On our generator's control panel, a screwed cover of 1.52 mm steel sheet guards the 400 V output terminals. It has a 40 mm hole, closed by a blind rubber grommet. Anyone can pull that grommet out by hand, and then a finger reaches live metal. We want a permanent barrier behind the hole that can't be removed without tools.

From the hole's axis and the cover's back face: the grommet's rear lip is 41.6 mm across and stands 3 mm proud. It must still snap in and out freely. The tips of the live studs begin 18.6 mm behind the cover, and the barrier must stay at least 5.5 mm from them. The cover lifts off forward through a frame whose nearest edge is 51 mm from the axis.

The barrier only has to resist a pushing finger. If it is metal, it must be earthed through the cover, which has its own earth strap. This part of the panel is outdoors, with no door over it. One per machine, 300 a year.

A flat disc on the back of the cover would press against the grommet's lip, so the barrier has to be a shallow cup. Its recess is 44 mm across and 4 mm deep, which leaves 1.2 mm round the lip and 1 mm behind it.

The cup is welded to the cover. That makes it permanent and earths it without a separate lead. For this reason I choose S235: free-cutting steel would turn faster, but its sulphur and lead invite cracks in the weld.

The outside is 50 mm across, so the weld runs 5 mm outside the hole's edge, away from the grommet's rear lip. The rim is 3 mm thick and the floor 2 mm, stiff enough for a finger's push. In all the cup stands 6 mm high and ends 12.6 mm short of the live studs.

It is turned and recessed from bar. At 300 a year, a press tool for so small a cup would hardly pay. The outer back edge has a 0.5 mm chamfer.

The part in CadQuery (millimetres):

```python
"""Grommet cup. Welded behind the terminal cover, it blanks the hole under the grommet, so that nothing live is reached without a tool"""

import cadquery as cq

outside, inside, depth = 50, 44, 4

result = (
    cq.Workplane("XY")
    .circle(outside / 2)
    .extrude(depth + 2)
    .faces(">Z")
    .edges()
    .chamfer(0.5)
    .faces("<Z")
    .workplane(origin=(0, 0, 0))
    .hole(inside, depth)
)
```
